A small trailing wheel plugs into a toy robot's cube, and this plate joins its swivelling fork to the cube. The cube's face is the datum, with eight 4.8 mm holes at (±4, ±12) and (±12, ±4) mm, chamfered 0.45 mm at the mouth, 8 mm deep, tapering 0.6° a side, with a 30° catch step 6.8 mm down. A central recess, 12.3 mm across and 1.5 mm deep, holds contacts that must not be touched. The fork's boss, 7 mm across and 3.2 mm high, is held by a headed steel pin 3 mm across, knurled to 3.2 mm at its tip and 7 mm long under the head. The flat fork yoke reaches 14 mm from the swivel axis, and the wheel sits 6 mm off it. The fork must turn freely, yet a 110 N push on the wheel must not break anything. Yearly need: 10,000.

Snap pegs, a bearing pad and a press hole can all be moulded together in ABS, so the plate is one piece.

It is 34 mm square and 2.8 mm thick. A 7 mm pad in its middle stands 0.7 mm higher, so the fork turns on the pad and its yoke runs clear. The wheel's load acts 6 mm out, beyond the pad's 3.5 mm radius, so the pin's head holds the fork down on the other side. A hard push can tip the fork further, until the yoke lands on the plate, which then takes further load off the pin.

The pin's hole is 2.98 mm across and 3.5 mm deep. Pressed to its floor, the pin leaves 7 − 3.5 − 3.2 = 0.3 mm of float for the fork. To close the hole with a 1 mm floor, the pad's column extends 1 mm into the recess, 0.5 mm short of the contacts. Four slotted pegs with beads hold the plate on the cube.

CAD program (CadQuery, mm):

```python
"""Castor plate. The fork turns on the pad in its middle; the swivel pin is pressed to the floor of the hole, which sets the fork's float."""

import math
import cadquery as cq

BRICK_PITCH = 8  # toy brick standard
HOLE_NEAR, HOLE_FAR = BRICK_PITCH / 2, 1.5 * BRICK_PITCH
HOLE_D = 4.8
PEG_D, PEG_L, PEG_TIP = HOLE_D - 0.1, 7.5, 0.2  # peg and hole taper alike, so the shank is guided all along
PEG_SLOT_W, PEG_SLOT_L = 1.5, 4.8
PEG_BORE, PEG_ROOT_R = 2.75, 0.4
BEAD_R, BEAD_AT, BEAD_LAND = 1.6, 7, 0.1  # a crescent at the tip of each prong
BEAD_TURN = 15  # away from the face's centre, so that shrinkage helps the bead out of the mould
CATCH, CATCH_PRELOAD, CATCH_ANGLE = 0.14, 0.04, 30
CATCH_SLOPE = math.tan(math.radians(CATCH_ANGLE))
STEP_DEPTH = BEAD_AT - (CATCH - CATCH_PRELOAD) / CATCH_SLOPE
PEGS = cq.Workplane("XY").polarArray(math.hypot(HOLE_NEAR, HOLE_FAR), math.degrees(math.atan2(HOLE_NEAR, HOLE_FAR)), 360, 4)
BOSS_H = 1
CORE_DRAFT = 0.6
CORE_SLOPE = math.tan(math.radians(CORE_DRAFT))
LEAD_IN = 0.3
LINK_W, LINK_R, LINK_EDGE = 34, 8, 0.8
CASTOR_T = 2.8
THRUST_D = 7
THRUST_H = 0.7
SWIVEL_IN = 3.5
FORK_Z = CASTOR_T + THRUST_H
AXLE_D = 3
AXLE_HOLE_D = AXLE_D - 0.02  # the knurl does the holding


def hole_r(depth):
    return HOLE_D / 2 - depth * CORE_SLOPE


def peg_slot():
    """The room between a peg's prongs. The mould draws its core, and the bore's, before the beads are stripped."""
    end, flare = PEG_SLOT_L - PEG_SLOT_W / 2 - PEG_L, PEG_SLOT_L * CORE_SLOPE
    return (
        cq.Workplane("YZ")
        .polyline([(PEG_SLOT_W / 2, end), (PEG_SLOT_W / 2 + flare, -PEG_L), (-PEG_SLOT_W / 2 - flare, -PEG_L), (-PEG_SLOT_W / 2, end)])
        .threePointArc((0, PEG_SLOT_L - PEG_L), (PEG_SLOT_W / 2, end))
        .close()
        .extrude(PEG_D, both=True)
    )


def peg():
    """Hollow slotted peg that hangs from z = 0; the beads of its two prongs catch behind the step of a hole."""
    root, lean = PEG_D / 2, PEG_L * CORE_SLOPE
    ramp, crest = PEG_L - BEAD_AT - BEAD_LAND, hole_r(STEP_DEPTH) + CATCH
    bead = (
        cq.Workplane("XZ")
        .polyline([(0, 2 * ramp - BEAD_AT), (0, -PEG_L), (BEAD_R - ramp * CATCH_SLOPE, -PEG_L), (BEAD_R, ramp - PEG_L),
                   (BEAD_R, -BEAD_AT), (BEAD_R - 2 * ramp * CATCH_SLOPE, 2 * ramp - BEAD_AT)])
        .close()
        .revolve(360, (0, 0), (0, 1))
        .translate((crest - BEAD_R, 0, 0))
    )
    root_mid = PEG_ROOT_R * (1 - math.sqrt(0.5))
    part = (
        cq.Workplane("XZ")
        .polyline([(root + PEG_ROOT_R, 0), (0, 0), (0, -PEG_L), (root - lean - PEG_TIP, -PEG_L),
                   (root - lean, PEG_TIP - PEG_L), (root, -PEG_ROOT_R)])
        .threePointArc((root + root_mid, -root_mid), (root + PEG_ROOT_R, 0))
        .close()
        .revolve(360, (0, 0), (0, 1))
    )
    for side in (1, -1):
        part = part.union(bead.rotate((0, 0, 0), (0, 0, 1), side * (90 - BEAD_TURN)))
    bore = cq.Solid.makeCone(PEG_BORE / 2, PEG_BORE / 2 - lean, PEG_L, pnt=cq.Vector(0, 0, -PEG_L))
    return part.cut(cq.Workplane(obj=bore)).cut(peg_slot())


one_peg = peg().val()
plate = (
    cq.Workplane("XY")
    .rect(LINK_W, LINK_W)
    .extrude(CASTOR_T)
    .edges("|Z")
    .fillet(LINK_R)
    .faces(">Z")
    .edges()
    .fillet(LINK_EDGE)
    .union(cq.Workplane("XY", origin=(0, 0, -BOSS_H)).circle(THRUST_D / 2).extrude(BOSS_H + FORK_Z))
    .union(PEGS.eachpoint(lambda loc: one_peg.moved(loc)))
    .faces(">Z")
    .workplane(origin=(0, 0, FORK_Z))
    .cskHole(AXLE_HOLE_D, AXLE_HOLE_D + 2 * LEAD_IN, 90, SWIVEL_IN)
)

result = plate
```
